At the front of a tracked carrier, an upright member stands on each side beam and holds up the track tensioner. It also receives the end of the front cross tube. The datum is the top edge of the beam's nose.

- The beam is 40 mm wide and deep, and runs backward from the datum.
- The tensioner's 45 mm square housing is 90 mm long, ends above the nose, and has its underside 58.5 mm up.
- The cross tube, 30 mm wide and 20 mm high, butts against the inner face. It reaches from 20 mm behind the datum to 10 mm ahead, with its underside at beam-top level.
- That tube's open end must be shut against mud.
- Track tension pulls back with 1.2 kN, 81 mm up, shared with a second upright.
- The cross tube adds 370 N downward.
- Left and right are needed: 400 a year in all.

One flat plate can do both jobs. It is laser-cut from 5 mm S235, and the same plate serves left and right, the same way round on both.

Behind the nose it is 86 mm long and 58.5 mm high, filling the space between beam and housing. Its share of the track's pull is 600 x 81 = 49 Nm; on 5 x 86² / 6 = 6,160 mm³ that is only 8 MPa.

The cross tube shapes the front. Because the tube stands 10 mm ahead of the beam, the plate reaches 16 mm ahead. That leaves a 6 mm land for the weld, with the same above the tube. There is no window, so the tube's end is closed. Ahead of the beam the plate also drops 20 mm down the nose, which gives a weld on the beam's end as well as its top. The two front corners have a 6 mm radius.

The model, in CadQuery:

```python
"""Inner gusset. Origin on the beam's nose. It has no window, and reaches forward to close the front cross tube's end"""

import cadquery as cq

FRAME_TOP = 202
TUBE_H = 20
SLIM_W = 30  # width of the front cross tube
BEAM_NOSE = 952
FRONT_TUBE_Y = 947  # slim, and a third of it ahead of the beams, so that the front wheels have room to rise
GUSSET_L = 86
INNER_GUSSET_T, WELD_LAND = 5, 6  # the inner gusset, and the land for the weld round the front cross tube's end
BEAM_TOP = FRAME_TOP - TUBE_H
IDLER_Z = 263
HOLDER = 45
GUSSET_H = IDLER_Z - HOLDER / 2 - BEAM_TOP

reach = FRONT_TUBE_Y + SLIM_W / 2 + WELD_LAND - BEAM_NOSE
gusset = (
    cq.Workplane("XY")
    .polyline([
        (-GUSSET_L, 0),
        (0, 0),
        (0, -TUBE_H),
        (reach, -WELD_LAND),
        (reach, TUBE_H + WELD_LAND),
        (0, GUSSET_H),
        (-GUSSET_L, GUSSET_H),
    ])
    .close()
    .extrude(INNER_GUSSET_T)
    .edges("|Z")
    .edges(">X")
    .fillet(WELD_LAND)
)

result = gusset
```
